Motor gear for a battery-driven pump.

- It sits on a plain motor shaft, 3.175 mm across, that has no flat or key. It must neither slip nor creep along.
- It drives a moulded acetal gear: 51 teeth, module 0.8, 20° pressure angle, 7 mm wide, with 0.11 mm taken off its teeth for backlash. The axes are 27.2 mm apart.
- Speed is 9,000 rpm. Torque is 20 mN m running and about 70 mN m in a stall.
- Axial position may vary by up to 0.5 mm either way.
- It runs greased in a dry, closed housing at up to 50 °C, for two hours at a time.
- Quantity: 50,000 a year.

The centre distance leaves 2 × 27.2 / 0.8 - 51 = 17 teeth, a pitch diameter of 13.6 mm and a 3:1 reduction.

Each pinion tooth meets the mesh three times as often as a gear tooth, so the pinion takes the harder material. Free-cutting brass runs well against acetal, carries heat away from the teeth and machines fast. The blank is turned, drilled and reamed on the bar, then hobbed on its own bore so that the teeth run true to the shaft.

The bore is 3.15 mm, a press fit of 0.025 mm, which holds the smooth shaft without a key. More than 4 mm of brass remains between bore and tooth roots, so pressing on does not threaten to split it.

At 8 mm it is 1 mm wider than the gear, which covers the 0.5 mm of axial scatter each way. The teeth carry 20 / 6.8 = 2.9 N running and about 10 N in a stall. They too are thinned by 0.11 mm, so heat cannot bind the mesh.

The part in build123d (millimetres):

```python
"""Pinion."""

from functools import cache
from math import acos, cos, degrees, radians, sin, sqrt, tan
from build123d import *

MODULE = 0.8
PINION_TEETH = 17
GEAR_W = 7
MOTOR_SHAFT = 3.175
CUT = Mode.SUBTRACT


def post(d, z0, z1, at=(0, 0), draft=0, plane=Plane.XY):
    """A round boss or hole of diameter d at z0, narrowing toward z1 by the draft."""
    foot = Plane(plane.from_local_coords((*at, z0)), plane.x_dir, plane.z_dir * (1 if z1 > z0 else -1))
    high = abs(z1 - z0)
    return Solid.make_cone(d / 2, d / 2 - high * tan(radians(draft)), high, foot) if draft else Solid.make_cylinder(d / 2, high, foot)


def polar(r, angle):
    return r * cos(radians(angle)), r * sin(radians(angle))


BACKLASH = 0.11  # off each gear


def toothed(teeth):
    """An involute spur gear's face, 20 degrees, with a tooth on +x."""
    pitch = MODULE * teeth / 2
    base, tip, root = pitch * cos(radians(20)), pitch + MODULE, pitch - 1.25 * MODULE
    involute = lambda r: degrees(sqrt(max(r * r / base**2 - 1, 0)) - acos(min(base / r, 1)))
    half = lambda r: 90 / teeth - degrees(BACKLASH / 2 / pitch) + involute(pitch) - involute(r)
    radii, edges = [root + (tip - root) * k / 5 for k in range(6)], []
    for k in range(teeth):
        a, step = 360 * k / teeth, 360 / teeth
        up, down = [polar(r, a - half(r)) for r in radii], [polar(r, a + half(r)) for r in radii[::-1]]
        edges += [Edge.make_spline([Vector(p) for p in flank]) for flank in (up, down)]
        edges += [Edge.make_three_point_arc(up[-1], polar(tip, a), down[0]), Edge.make_three_point_arc(down[-1], polar(root, a + step / 2), polar(root, a + step - half(root)))]
    return Face(Wire(edges))


PINION_W, PINION_BORE = GEAR_W + 1, MOTOR_SHAFT - 0.025


@cache
def make_pinion():
    with BuildPart() as pinion:
        extrude(toothed(PINION_TEETH), PINION_W, dir=(0, 0, 1))
        add(post(PINION_BORE, 0, PINION_W), mode=CUT)
    return pinion.part


result = make_pinion()
```
